Raise a stabilised camera above the deck so it can see over a satellite terminal ahead of it. We build 12 a year.

Datum: the upper face of a 12 mm plywood lid, and the camera's pan axis. The terminal is 130 mm high and stretches from 1,105 to 2,000 ahead. The camera should see at least 6° below the deck's plane over it. The lens centre is 159 above the camera's base, which is 108 across and has four M5 threads on a 30 mm radius, at 45° to the boat's axis. A vent's rim comes within 99 of the pan axis to port.

The camera weighs 2.3 kg, and slams reach 3 g in any direction. Salt spray and full sun. The camera's screws can't be reached from above.

The view sets the height. At 230 mm the lens is 389 above the lid and sees atan(259 / 2,000) = 7.4° down past the terminal's far edge.

A mould for twelve a year wouldn't pay, so I print it in nylon powder. It's a hollow cone with walls of about 4 mm, narrowing upward from 122 to 106 mm. The open bottom lets the powder out, and lets a long key reach the four camera screws through the 6 mm top.

At 3 g the camera pushes with 68 N about 350 mm up. Over the root's 45,000 mm³ that is 0.5 MPa. The 8 mm flange is 178 across, clear of the vent, with four M5 holes on an 80 mm radius, where a key passes the cone. The screws clamp bare nylon, which may creep, so they need retightening.

CAD program (FreeCAD, mm):

```python
"""Pedestal."""

import math
import FreeCAD as App
import Part
from FreeCAD import Vector

CLEAR = {3: 3.4, 4: 4.5, 5: 5.5, 6: 6.6, 8: 9, 10: 11, 12: 13.5}  # clearance holes


def sin(a):
    return math.sin(math.radians(a))


def cos(a):
    return math.cos(math.radians(a))


def rounded_outline(corners):
    """A face through corners (u, v) or (u, v, radius)."""
    points = [Vector(c[0], 0, c[1]) for c in corners]
    arcs = []
    spots = []  # where each corner begins and ends
    for i, corner in enumerate(corners):
        p = points[i]
        if len(corner) < 3:
            arcs.append(None)
            spots.append((p, p))
            continue
        radius = corner[2]
        to_last = (points[i - 1] - p).normalize()
        to_next = (points[(i + 1) % len(points)] - p).normalize()
        half = to_last.getAngle(to_next) / 2
        setback = radius / math.tan(half)
        start = p + to_last * setback
        end = p + to_next * setback
        middle = p + (to_last + to_next).normalize() * (radius / math.sin(half) - radius)
        arcs.append(Part.Arc(start, middle, end).toShape())
        spots.append((start, end))

    edges = []
    for i, arc in enumerate(arcs):
        if arc:
            edges.append(arc)
        edges.append(Part.LineSegment(spots[i][1], spots[(i + 1) % len(spots)][0]).toShape())
    return Part.Face(Part.Wire(edges))


def turned(profile):
    """A solid of revolution about z through (radius, z)."""
    return rounded_outline(profile).revolve(Vector(0, 0, 0), Vector(0, 0, 1), 360)


PEDESTAL_H = 230
PEDESTAL_FLANGE = 8
PEDESTAL_HOLES = [(80 * cos(a), 80 * sin(a)) for a in (65, 115, 245, 295)]
GIMBAL_HOLES = [(30 * cos(a), 30 * sin(a)) for a in range(45, 360, 90)]

pedestal = turned([(57, 0), (89, 0), (89, PEDESTAL_FLANGE, 2), (61, PEDESTAL_FLANGE, 3), (53, PEDESTAL_H), (14, PEDESTAL_H), (14, PEDESTAL_H - 6), (49.2, PEDESTAL_H - 6, 3)])
holes = [Part.makeCylinder(CLEAR[5] / 2, PEDESTAL_FLANGE, Vector(*h, 0)) for h in PEDESTAL_HOLES]
holes += [Part.makeCylinder(CLEAR[5] / 2, 7, Vector(*h, PEDESTAL_H - 7)) for h in GIMBAL_HOLES]
pedestal = pedestal.cut(holes)

result = pedestal
Part.show(result)
```
